This jaw swings shut against a fixed one in a pair of locking pliers. Coordinates are in mm from the rear end of the tool's screw axis, y toward the nose, x toward the fixed handle, jaws shut.

- Pivot to the fixed handle: (-3, 139.5), 9.5 kN, cheeks 6.3 mm apart.
- Pivot to the moving handle: (-31, 142), 6.4 kN, cheeks 6.4 mm apart. Both pins are 5.6 mm.
- Return spring: 0.8 mm wire hook at (-18, 137), 19 N.
- Fixed jaw: meets this one on a line from (-8.5, 228.5), leaning 6° toward +x at the rear. It has 1.8 mm teeth to 40 mm behind the tip, a toothed hollow to 65 mm, and, for cutting soft wire, a flat anvil from 67 to 76 mm that stands 0.34 mm off the line in front and 0.2 mm at the rear, so that the tips meet first. Its neck bounds the heel: stay below the line from (0, 150) to (3, 143), and x = 3 behind that. Behind the pivot the fixed jaw closes in again, to 7.5 mm from the pivot's centre.

The tip bears 1.6 kN. At 40 mm back, keep within 17 mm of the meeting line and 10 mm of thickness. Damp use. Build 100,000 a year.

Teeth, a cutting edge and two loaded eyes in one piece call for a hardened forging. It is C45 steel, drop forged with 6° of draft, then broached, drilled, hardened, ground and nickel plated.

The heel is a flat plate ground to 6.2 mm, which runs between both pairs of cheeks. Its holes are 5.7 mm, 0.1 mm over the pins. A third hole of 4.2 mm takes the spring's hook with room to swivel. Toward the fixed jaw's neck the heel is cut away at a slant, so it stays inside the given line.

The teeth mirror the fixed jaw's, fine in front and coarse in the hollow, so the work is held evenly from both sides.

The cutting edge is about 9 mm long and lies on the meeting line. Two bevels make a 60° wedge with a 0.3 mm land, blunt enough to land on a steel anvil and still part soft wire. When the tips meet, the edge is still 0.2 to 0.34 mm short of the anvil; only a hard squeeze flexes the noses enough to close that gap and finish the cut.

The model, in FreeCAD:

```python
"""Moving jaw."""

import FreeCAD as App
import Part
from FreeCAD import Vector
from math import radians, sin, tan

A = (-3, 139.5)
B = (-31, 142)
THROUGH = 20  # more than any piece is thick
PLAY, DOME = 0.1, (7.5, 2)
JAW_PIVOT = (5.6, 5, DOME, DOME)  # the pin at A and B, as set: shank, tail and both heads (across, high)
JAW_HOLE = JAW_PIVOT[0] + PLAY
TIPS, NOSE_ANGLE, NOSE_L = (-8.5, 228.5), 6, 68.5
NOSE = App.Placement(Vector(*TIPS, 0), Vector(0, 0, 1), NOSE_ANGLE)
HEEL_T = 6.2
NOSE_TAPER, PAD_TAPER, TIP_T = 1, 2.3, 5  # the nose and its ground pad thin toward the tip
DRAFT, EDGE_R = 6, 1.5
FORGED_NOSE = [(-2, -NOSE_L + 3, 10), (2, -56, 20), (-1.5, 0, 2), (5, 0, 5)]  # on NOSE, with stock for the teeth
MOVING_JAW = [(-20, 178, 150), (-26, 153, 15), (-30.5, 147, 2), (-36, 146.5, 4), (-35.5, 134.5, 5), (2.5, 134.5, 5), (2, 150, 20)]
PAD_FOOT = [(-1.3, -0.3, 1.5), (5, -0.8, 4), (15, -NOSE_L, 7), (0, -NOSE_L, 1)]  # on NOSE, at the parting
PAD_TOP = [(-0.7, -0.8, 1), (4.3, -1.3, 3.5), (9.5, -63.5, 5), (1, -65.5, 0.5)]
TIP_GAP, TIP_LAND, GAPE = 0.05, 2.5, 3  # the tips meet as the toggle crosses its centre; the fine teeth stand GAPE degrees off the middle line
FINE_PITCH, FINE_TEETH = 1.8, 21
COARSE_PITCH, HOLLOW = 2.7, [3.6, 4, 4.3, 4.5, 4.6, 4.5, 4.3, 4, 3.6]  # each root from the middle line
CUTTER, CUTTER_ANGLE, CUTTER_LAND = (66.5, 76), 30, 0.3  # from the tips; the edge lies on the middle line
RELIEF = 0.4  # behind the cutter the jaws stand clear
RUN_OUT = (4, 10)  # across and along: the relief slants off the heel, clear of the fixed jaw's neck
SPRING_HOLE, SPRING_HOLE_D = (-18.5, 138.5), 4.2


def rounded(corners, inset=0):
    """A closed wire from counterclockwise corners (x, y, radius), moved in by inset."""
    arcs = []
    for i, (x, y, radius) in enumerate(corners):
        corner = Vector(x, y, 0)
        back = (Vector(*corners[i - 1][:2], 0) - corner).normalize()
        ahead = (Vector(*corners[(i + 1) % len(corners)][:2], 0) - corner).normalize()
        half = back.getAngle(ahead) / 2
        start, end = [corner + way * (radius / tan(half)) for way in (back, ahead)]
        bisector = (back + ahead).normalize()
        centre = corner + bisector * (radius / sin(half))
        middle = centre - bisector * radius
        # the inset shrinks outer corners and widens inner ones
        convex = ahead.cross(back).z > 0
        scale = 1 - inset / radius if convex else 1 + inset / radius
        arcs.append([centre + (point - centre) * scale for point in (start, middle, end)])
    edges = []
    for arc, following in zip(arcs, arcs[1:] + arcs[:1]):
        edges += [Part.Arc(*arc).toShape(), Part.LineSegment(arc[2], following[0]).toShape()]
    return Part.Wire(edges)


def placed(frame, corners):
    """Corners that are given on a frame, mirrored for the moving jaw."""
    points = []
    for x, y, *radius in corners:
        point = frame.multVec(Vector(-x, y, 0))
        points.append((point.x, point.y, *radius))
    return points


def bite():
    """The room in front of the jaw: the land at the tip, teeth of 90 degrees, and the cutter."""
    fine = [TIP_LAND + FINE_PITCH * (k + 0.5) for k in range(FINE_TEETH)]
    roots = [(s * tan(radians(GAPE)) + FINE_PITCH / 2, -s) for s in fine]
    roots += [(x, -fine[-1] - FINE_PITCH / 2 - COARSE_PITCH * (k + 0.5)) for k, x in enumerate(HOLLOW)]
    face, rear, end = TIP_GAP / 2, -CUTTER[1], -CUTTER[1] - 7
    line = [(-THROUGH, 2), (face, 2), (face, roots[0][1] + roots[0][0] - face)]
    for (x, y), (x2, y2) in zip(roots, roots[1:]):
        line += [(x, y), ((x + x2 - y + y2) / 2, (y + y2 - x + x2) / 2)]
    line += [(x2, y2), (0, y2 - x2), (0, rear), (RELIEF, rear), (RELIEF, end)]
    line += [(x, end - RUN_OUT[1]) for x in (-RUN_OUT[0], -THROUGH)]
    return placed(NOSE, line)


def forging():
    """The jaw without teeth and holes."""
    corners = placed(NOSE, FORGED_NOSE) + MOVING_JAW
    outline = rounded(corners)
    upper = rounded(corners, HEEL_T / 2 * tan(radians(DRAFT)))
    upper.translate(Vector(0, 0, HEEL_T / 2))
    half = Part.makeLoft([outline, upper], True, True)
    above = Part.makeBox(10 * THROUGH, 10 * THROUGH, THROUGH, Vector(-5 * THROUGH, -5 * THROUGH, 0))
    above.Placement = NOSE * App.Placement(Vector(0, -NOSE_L, HEEL_T / 2), Vector(1, 0, 0), -NOSE_TAPER)
    half = half.cut(above)

    # round the rim of heel and nose, but not the edge between them
    heel, nose = [face for face in half.Faces if face.normalAt(0, 0).z > 0.9]
    edges = heel.Edges + nose.Edges
    rim = [edge for edge in edges if sum(edge.isSame(other) for other in edges) == 1]
    half = half.makeFillet(EDGE_R, rim)

    foot, top = [rounded(placed(App.Placement(), corners)) for corners in (PAD_FOOT, PAD_TOP)]
    foot.Placement = NOSE
    top.Placement = NOSE * App.Placement(Vector(0, 0, TIP_T / 2), Vector(1, 0, 0), -PAD_TAPER)
    pad = Part.makeLoft([foot, top], True)
    half = half.fuse(pad).removeSplitter()
    return half.fuse(half.mirror(Vector(0, 0, 0), Vector(0, 0, 1))).removeSplitter()


line = [Vector(x, y, -THROUGH) for x, y in bite()]
room = Part.Face(Part.makePolygon(line + line[:1])).extrude(Vector(0, 0, 2 * THROUGH))
jaw = forging().cut(room)

# both bevels of the wire cutter
profile = [
    Vector(0, -CUTTER[0], CUTTER_LAND / 2),
    Vector(0, -CUTTER[0], CUTTER_LAND / 2 + HEEL_T),
    Vector(-HEEL_T / tan(radians(CUTTER_ANGLE)), -CUTTER[0], CUTTER_LAND / 2 + HEEL_T),
]
upper_bevel = Part.Face(Part.makePolygon(profile + profile[:1])).extrude(Vector(0, CUTTER[0] - CUTTER[1], 0))
lower_bevel = upper_bevel.mirror(Vector(0, 0, 0), Vector(0, 0, 1))
for bevel in (upper_bevel, lower_bevel):
    bevel.Placement = NOSE
    jaw = jaw.cut(bevel)

for x, y in (A, B):
    jaw = jaw.cut(Part.makeCylinder(JAW_HOLE / 2, 2 * THROUGH, Vector(x, y, -THROUGH)))
spring_hole = Part.makeCylinder(SPRING_HOLE_D / 2, 2 * THROUGH, Vector(*SPRING_HOLE, -THROUGH))

result = jaw.cut(spring_hole).removeSplitter()
Part.show(result)
```
